On the front of a sideboard, the left upright of the frame needs a show leaf of figured wood. The upright's core is 49.4 mm wide, stained to match, and its outer side is covered by a 0.6 mm leaf whose front edge must not show. Taking the cabinet's finished top left corner as datum, the door opening starts 50 mm to the right. The top rail's leaf ends along a 45 degree line, 0.5 mm beyond the diagonal through the corner, and the leg's leaf starts 724 mm down. Pieces may be a few tenths of a millimetre out, yet the joints must look intended. The cabinet stands in a heated room, and 300 are built a year.

I cut this leaf from 0.6 mm maple burl and make it 50 mm wide. It covers the 49.4 mm core and laps the edge of the side leaf, so no joint line shows from the front.

Burl leaves butted tight at a mitre would show every tenth of error as an uneven crack. I leave a straight line 1 mm wide instead, with the stained core at its bottom. The leaf therefore stops 0.5 mm short of the diagonal, facing the rail's leaf across it. At the foot it ends 723 mm down, 1 mm above the leg's leaf.

The outline has four straight sides, so it can be laser cut from matched sheets. It is pressed on the flat core a little oversize and trimmed to this outline before the frame is glued up. Only the edge at the door opening is trimmed flush with the core. The outer edge is left 0.6 mm past it for the lap, and the leaf is cut back 0.5 mm from the core's mitre and 1 mm from its foot for the lines.

The part in CadQuery (millimetres):

```python
"""Left stile veneer."""

from math import cos, pi
import cadquery as cq

HEIGHT = 864
FRAME, LINE = 50, 1  # the frame's face, and the dark line between its leaves
VENEER = 0.6
CLEAR = 90
RAIL_H = 50
BASE_TOP = CLEAR + RAIL_H
LEFT = -1

side = LEFT

tip, foot = -LINE * cos(pi / 4), BASE_TOP + LINE - HEIGHT

result = (
    cq.Workplane("XY")
    .polyline([(0, tip), (-side * FRAME, tip - FRAME), (-side * FRAME, foot), (0, foot)])
    .close()
    .extrude(VENEER)
)
```
